A softener's valve joins the house's 1 inch copper lines (28.6 mm outside, soldered couplings) through two short stubs, one in and one out. Each is pushed into a plastic port, and can be drawn again for service.

From the port's mouth, inward:
- Stop at 33.3 mm. On the outlet side this is a loose acetal sleeve of 26 mm bore, which must seat on the stub's end.
- O-ring 28 × 2.65, middle at 28 mm, in a seat of 32.5 mm bore.
- Two copper collars of 28.8 mm bore sit on the stub, at 12.8 to 15.8 and 20.2 to 26.2 mm, and take the thrust of 713 N.

Outward: the cabinet's back is 24 mm away, and a coupling needs 25 mm beyond it.

Water: 8.6 bar, 4 to 40 °C, 30 l/min. The shop can't form tube ends. Quantity: 120,000 a year.

Standard 1 inch copper tube already matches the house's couplings, and the copper collars braze to it. With a 26 mm bore its wall is 1.3 mm; 8.6 bar gives 0.86 × 13 / 1.3 = 8.6 MPa.

It is sawn to 88 mm: 33 mm in the port, 0.3 mm short of the stop, and 55 mm outside, which leaves 31 mm behind the cabinet for the coupling.

The O-ring's bore is 28 mm, less than the tube, so a square edge could cut it. The ends are faced and turned to a 20° cone 2 mm long, which brings the nose to 27.1 mm. The nose's outer edge is rounded to 0.2 mm. The O-ring is also stretched over the corner where the cone meets the full diameter, 2 mm from the end, and could be cut if that were left sharp, so it is rounded to a 2 mm radius. The full diameter is then back 2.4 mm from the end, before the O-ring at 5 mm. A flat 0.4 mm wide remains at the nose for the sleeve to seat on.

Both ends are alike, so the collars can't be brazed on the wrong way round.

The part in CadQuery (millimetres):

```python
"""Port tube. z = 0 is the nose inside the port, and z points outward; the port's mouth is at z = 33."""

import math
import cadquery as cq

LEAD_ANGLE, LEAD_TIP_R, LEAD_BLEND_R = 20, 0.2, 2  # ISO 3601-2 lead-in on a pipe that passes through an O-ring
TUBE_D, TUBE_BORE, TUBE_NOSE, TUBE_OUT, TUBE_LEAD = 28.6, 26, 33, 55, 2  # 1 inch copper tube


def tan(angle):
    return math.tan(math.radians(angle))


def pipe(d, bore, length, lead):
    """A pipe with a rounded lead-in for an O-ring; both ends are alike, so that it fits either way round."""
    nose = d / 2 - lead * tan(LEAD_ANGLE)
    return (
        cq.Workplane("XZ")
        .polyline([(bore / 2, 0), (nose, 0), (d / 2, lead), (d / 2, length - lead), (nose, length), (bore / 2, length)])
        .close()
        .revolve(360, (0, 0, 0), (0, 1, 0))
        .faces("<Z or >Z")
        .edges(cq.selectors.RadiusNthSelector(1))
        .fillet(LEAD_TIP_R)
        .edges(cq.selectors.RadiusNthSelector(-1))  # where the cones meet the full diameter
        .fillet(LEAD_BLEND_R)
    )


tube = pipe(TUBE_D, TUBE_BORE, TUBE_NOSE + TUBE_OUT, TUBE_LEAD)

result = tube
```
